A sealed SF6 tank, welded from unpainted 3 mm stainless 304, houses four 500 mm bays. Between bays its walls must be tied together. y runs back from the cabinet's front, z up from the ground.

- Inner faces: front y 248, step z 678 and y 395, floor z 498, back y 785, roof z 1,312. Bends: 4 mm radius inside, 7 mm outside.
- Ribs of 6 × 25 mm bar, on edge, run through all bays: on the front at z 915 and 1,130, on the floor at y 565, under the roof at y 320, 475 and 630.
- Three live busbars cross at z 999 to 1,039; each is 8 mm thick, with front faces at y 302.5, 452.5 and 602.5. Withstand: 42 kV, 75 kV impulse.
- Gas from a fault in any bay must reach one 140 mm rupture disc, which opens at 2 bar; the ties must hold until then.
- Pressure: 0.59 bar at 60 °C; each tie serves 500 mm of width.
- 600 a year.

The part must hold the tank's walls together, yet leave room for busbars and gas. I cut it by laser from flat 3 mm stainless 304, which welds to the tank without paint.

The upper window, 434 × 155 mm, passes the busbars. It lies between the two front ribs, which bring most of the front's load to solid plate above and below it. The front busbar clears its edge by 36.5 mm. This is the tightest place, and the impulse test must prove it. A lower window of 240 × 290 mm brings the open area to about 8.7 times the disc's.

Beside the upper window 18 mm of plate remains in front and 85 mm behind. The pull between roof and floor is 0.059 × 500 × 537 = 15.8 kN, or 15,800 / (103 × 3) = 51 MPa on average, against a proof stress of about 210 MPa. The two strips don't share it evenly: their middles lie 485.5 mm apart, and the pull's middle 226 mm from the rear one, so the front strip takes 226 / 485.5 = 47%. That is 7.4 kN, or 137 MPa on its 54 mm².

At 2 bar, just before the disc opens, the front strip's share is 25 kN, or 463 MPa, which is more than it can hold alone without yielding. The tank's 3 mm front sheet must share it: 25,000 / 210 = 119 mm² are needed, and the strip with 22 mm of the sheet's width gives them. Just above and below the window the front ribs' notches, 26 mm deep, cut the 18 mm strip off. There the sheet must carry its share past them alone, which takes 119 / 3 = 40 mm of the sheet's width. The plate must therefore be welded to the sheet along its whole front edge, beyond both notches too, and not only beside the window.

Notches of 7 × 26 mm let the ribs run through unbroken. The corners are rounded to suit the tank's bends.

CAD program (CadQuery, mm):

```python
"""Bulkhead. Ties the walls together between two bays; busbars and gas pass its windows"""

import cadquery as cq

WALL = 3
TANK_Y, TANK_REAR, TANK_TOP, TANK_FLOOR, STEP_Y, STEP_Z = 245, 788, 1315, 495, 392, 675
TANK_BACK = TANK_REAR - WALL
RIB, RIB_DEEP, FRONT_RIBS, ROOF_RIBS, FLOOR_RIB = 6, 25, (915, 1130), (320, 475, 630), 565
BULKHEAD_WINDOWS = [(266, 700, 940, 1095), (470, 710, 580, 870)]  # from y to y and from z to z

front, step_y, step_z, floor, roof = TANK_Y + WALL, STEP_Y + WALL, STEP_Z + WALL, TANK_FLOOR + WALL, TANK_TOP - WALL

plate = (
    cq.Workplane("YZ")
    .polyline([(front, roof), (front, step_z), (step_y, step_z), (step_y, floor), (TANK_BACK, floor), (TANK_BACK, roof)])
    .close()
    .extrude(WALL)
)
for y, z, radius in [(front, step_z, 10), (step_y, step_z, 7), (step_y, floor, 10)]:
    plate = plate.edges(cq.selectors.NearestToPointSelector((WALL / 2, y, z))).fillet(radius)

notches = (
    cq.Workplane("YZ")
    .pushPoints([(front, z) for z in FRONT_RIBS])
    .rect(2 * RIB_DEEP + 2, RIB + 1)
    .extrude(WALL)
    .pushPoints([(FLOOR_RIB, floor)] + [(y, roof) for y in ROOF_RIBS])
    .rect(RIB + 1, 2 * RIB_DEEP + 2)
    .extrude(WALL)
)
plate = plate.cut(notches)

for y0, y1, z0, z1 in BULKHEAD_WINDOWS:
    window = (
        cq.Workplane("YZ")
        .center((y0 + y1) / 2, (z0 + z1) / 2)
        .rect(y1 - y0, z1 - z0)
        .extrude(WALL)
        .edges("|X")
        .fillet(40)
    )
    plate = plate.cut(window)

result = plate
```
